- Hard core of a robot fingertip, under a soft cap. It should help to pick up coins, and must keep the cap from being pulled off.
- Datum: joint axis x, z toward the tip, pad at -y.
- The finger has no joint beyond this one, yet its pad should meet the thumb's.
- Fork of the link before: 8.2 wide inside, floor radius 8.3. Ball bearings 4 x 8 x 3 start 4.0 either side of the middle. Lugs in the floor's corners, 25 to 50° toward the back and beyond radius 4.7, reach in to 3.3 from the middle.
- Travel: -15 to 107°.
- Two opposed tendons of 0.4 mm line wind in the middle plane at radius 7, and end here in knots. 102 N at stall.
- Cap: about 2 mm at the sides, 1.5 on the back, 2.8 on the pad. Whole tip within 47 mm of the axis, 20 wide.
- 600 a year.

Without a further joint the tip has to be bent for good. The core curves toward the pad, and a nail 10 wide and 10 long leans 27° the same way, ending 44 mm from the axis. The nail is part of the link: its hard edge is meant to get under a coin, and it catches in a window of the cap. A square edge 2.4 thick can't get under: a euro cent is 1.67 and a euro 2.33, so it only pushes the coin along. The nail's pad side therefore slopes over its last 4 mm, from 2.4 thick to 0.6 at the edge, about as thin as a human nail. The cap's window stays 2.4 deep there, which leaves a gap of up to 1.8 under the slope for the coin's rim.

PLA, printed solid with the nail up, so the layers run along core and stubs. A stalled tendon puts 51 N on each 4 mm stub: 51 × 1.5 / 6.3 mm³ = 12 MPa.

The joint end is a tongue 7.6 wide. A groove in its middle winds both tendons and leads them to a 2.4 pocket, open at the side, where the knots lie. Tracks 0.8 deep in the flanks let the fork's lugs pass, and their ends stop the joint 2° beyond its travel. Shoulders 0.2 high at the stubs touch only the bearings' inner rings.

CAD program (FreeCAD, mm):

```python
"""Finger distal link."""

import FreeCAD as App
import Part
from FreeCAD import Vector
from math import cos, hypot, radians, sin

BEARING = (4, 8, 3)  # MR84ZZ: bore, outside, width
TENDON_D = 0.4
KNOT_D = 2.4  # pocket for a stopper knot
TONGUE_R = 7.8
WIND_R = 7
FLEX_HALF = 3.8
COLLAR_D, COLLAR_T = 5, 0.2  # shoulder for the inner ring
OUTER_RANGE = (-15, 107)
STOP_PAST = 2  # the hand calibrates by running each joint against its stops, which lie this far past its range
STOP_LUG = (25, 50)
TRACK_R, TRACK_DEEP = 4.4, 0.8  # the lugs' tracks in a tongue's flanks
DISC = 8
SKIN = (-9.2, 8.2, 6)
LONG_TIP = [(4, 8.3, -5, 7.9, 3.4), (9, 8.3, -6.7, 7.9, 3.4), (14, 8.1, -8.2, 7.5, 3.2), (19, 7.8, -8.4, 6.6, 3), (24, 7.7, -9, 4.9, 2.8), (29, 7.7, -11.2, 2.6, 2.6),
            (33.5, 7.6, -12.7, 0.3, 2.4), (37.5, 6.9, -13, -1.9, 2.3), (40.5, 5.5, -12.2, -3.6, 2.2), (42.3, 3.6, -10.9, -5, 2), (43.1, 1.4, -9, -6.6, 2)]
NAIL = (-5.2, 44, 27, 10, 10)
NAIL_T = 2.4
NAIL_EDGE, NAIL_SLOPE = 0.6, 4  # the nail's edge is thin enough to get under a coin; its pad side slopes to it over this length
SIDES = (-1, 1)
X, Y, Z = Vector(1, 0, 0), Vector(0, 1, 0), Vector(0, 0, 1)


def polar(r, angle):
    return r * cos(radians(angle)), r * sin(radians(angle))


def outline(points):
    """A face inside one polygon."""
    return Part.Face(Part.makePolygon([*points, points[0]]))


def prism(points, span):
    """Extrudes a polygon, drawn in y, z, along x over span."""
    return outline([Vector(min(span), y, z) for y, z in points]).extrude(X * abs(span[1] - span[0]))


def ring_curve(points):
    curve = Part.BSplineCurve()
    curve.interpolate(Points=points, PeriodicFlag=True, Parameters=[float(k) for k in range(len(points) + 1)])
    return Part.Wire([curve.toShape()])


def even(rows, count):
    """Rows at even steps, on curves that pass through the given ones and never overshoot them."""
    steps = [hypot(b[0] - a[0], max(abs(v - u) for u, v in zip(a[1:5], b[1:5]))) for a, b in zip(rows, rows[1:])]
    rates = [[(v - u) / h for u, v in zip(a, b)] for a, b, h in zip(rows, rows[1:], steps)]
    slopes = [rates[0], *([2 * p * q / (p + q) if p * q > 0 else 0 for p, q in zip(a, b)] for a, b in zip(rates, rates[1:])), rates[-1]]
    for i in range(count):
        s, k = i * sum(steps) / (count - 1), 0
        while k < len(steps) - 1 and s > steps[k]:
            s, k = s - steps[k], k + 1
        t, h = s / steps[k], steps[k]
        yield [(1 + 2 * t) * (1 - t) ** 2 * a + t * (1 - t) ** 2 * h * p + t * t * (3 - 2 * t) * b + t * t * (t - 1) * h * q
               for a, b, p, q in zip(rows[k], rows[k + 1], slopes[k], slopes[k + 1])]


def sculpted(rows, steps=24, count=12):
    """A smooth solid through rows (z, left, right, front, back, fullness); fullness 2 is an ellipse, 5 nearly square."""
    sections = []
    for z, x0, x1, y0, y1, n in even(rows, count):
        ways = [polar(1, 90 + 360 * k / steps) for k in range(steps)]
        ways = [(u / s, v / s) for u, v in ways for s in [(abs(u) ** n + abs(v) ** n) ** (1 / n)]]
        sections.append(ring_curve([Vector((x0 + x1 + u * (x1 - x0)) / 2, (y0 + y1 + v * (y1 - y0)) / 2, z) for u, v in ways]))
    return Part.makeLoft(sections, True, False, False, 8)


def stubs(half):
    """Two bearing stubs along x, each behind a shoulder for the inner ring."""
    r, end = BEARING[0] / 2, half + COLLAR_T + BEARING[2] - 0.1
    profile = [(half - 0.5, 0), (half - 0.5, COLLAR_D / 2), (half + COLLAR_T, COLLAR_D / 2), (half + COLLAR_T, r), (end - 0.3, r), (end, r - 0.3), (end, 0)]
    stub = outline([Vector(x, y, 0) for x, y in profile]).revolve(Vector(), X, 360)
    return [stub, stub.rotated(Vector(), Z, 180)]


def tongue(half, neck):
    """The disc that carries a link's bearings, with its neck (front, back, top)."""
    front, back, top = neck
    disc = Part.makeCylinder(TONGUE_R, 2 * half, Vector(-half, 0, 0), X)
    block = Part.makeBox(2 * half, back - front, top, Vector(-half, front, 0))
    return disc.fuse([block, *stubs(half)]).removeSplitter()


def tendon_groove(x, half):
    """The groove that the joint's own tendon winds in; it runs on through the neck to the knot pocket."""
    r = WIND_R - TENDON_D / 2
    profile = [(x - 0.4, r), (x + 0.4, r), (x + 0.7, r + 0.6), (x + 0.7, TONGUE_R + 0.2), (x - 0.7, TONGUE_R + 0.2), (x - 0.7, r + 0.6)]
    groove = outline([Vector(u, 0, v) for u, v in profile]).revolve(Vector(), X, 360)
    start = x - KNOT_D / 2 + 0.2
    pocket = Part.makeCylinder(KNOT_D / 2, half + 0.1 - start, Vector(start, 0, WIND_R), X)
    return [groove, pocket]


def stop_sector(first, last, r, span):
    """Beyond r from a joint's axis, between two angles from its -z."""
    sector = prism([(0, 0), *(polar(2 * TONGUE_R, first - 90 + (last - first) * k / 4) for k in range(5))], span)
    return sector.cut(Part.makeCylinder(r, abs(span[1] - span[0]) + 2, Vector(min(span) - 1, 0, 0), X))


def stop_tracks(swing, half=FLEX_HALF):
    # The tracks in which a fork's lugs run; their ends are the joint's stops
    first, last = STOP_LUG[0] - swing[1] - STOP_PAST, STOP_LUG[1] - swing[0] + STOP_PAST
    return [stop_sector(first, last, TRACK_R, (s * (half - TRACK_DEEP), s * (half + COLLAR_T))) for s in SIDES]


def joint_room():
    """What a skin leaves free round a joint: its disc, and a bevel on the pad's side that closes at full flexion."""
    bevel = [(-16, 21.5), (-DISC * 0.7, DISC * 0.95)]
    edge = [*bevel, (0, 0), (DISC / 2, SKIN[2]), (16, SKIN[2]), (16, -12), (-16, -12)]
    return [prism(edge, (-12, 12)), Part.makeCylinder(DISC + 0.4, 24, Vector(12, 0, 0), -X)]


def tip_core(rows):
    # The printed bone inside a fingertip
    wall = 2
    return sculpted([(z - 1, wall - half, half - wall, min(front + 2.8, -4.4), back + 0.5 - wall, n) for z, half, front, back, n in rows[:-2]])


def nail():
    y, z, angle, width, length = NAIL
    crown = width * 1.1
    plate = Part.makeBox(width, NAIL_T + 1, length, Vector(-width / 2, -NAIL_T, -length))
    for level, r in ((0, width * 0.48), (-length, 2.5)):
        corners = [e for e in plate.Edges
                   if abs(e.CenterOfMass.z - level) < 1e-4 and abs(e.BoundBox.YLength - NAIL_T - 1) < 1e-3 and abs(abs(e.CenterOfMass.x) - width / 2) < 1e-4]
        plate = plate.makeFillet(r, corners)
    plate = plate.common(Part.makeCylinder(crown, 22, Vector(0, -crown, -20)))
    low, high = [(k * (NAIL_T - NAIL_EDGE) - NAIL_EDGE, k * NAIL_SLOPE) for k in (-2, 1)]  # the slope's line, drawn on past both its ends
    plate = plate.cut(prism([low, high, (low[0], high[1])], (-crown, crown)))
    return plate.transformed(App.Placement(Vector(0, y, z), App.Rotation(X, angle)).toMatrix())


def distal_link():
    part = tip_core(LONG_TIP)
    for room in joint_room():
        part = part.cut(room)
    part = part.fuse(tongue(FLEX_HALF, (-3.8, 4.8, DISC + 2))).removeSplitter()
    part = part.fuse(nail()).removeSplitter()
    for tool in [*tendon_groove(0, FLEX_HALF), *stop_tracks(OUTER_RANGE)]:
        part = part.cut(tool)
    return part.removeSplitter()


result = distal_link()
Part.show(result)
```
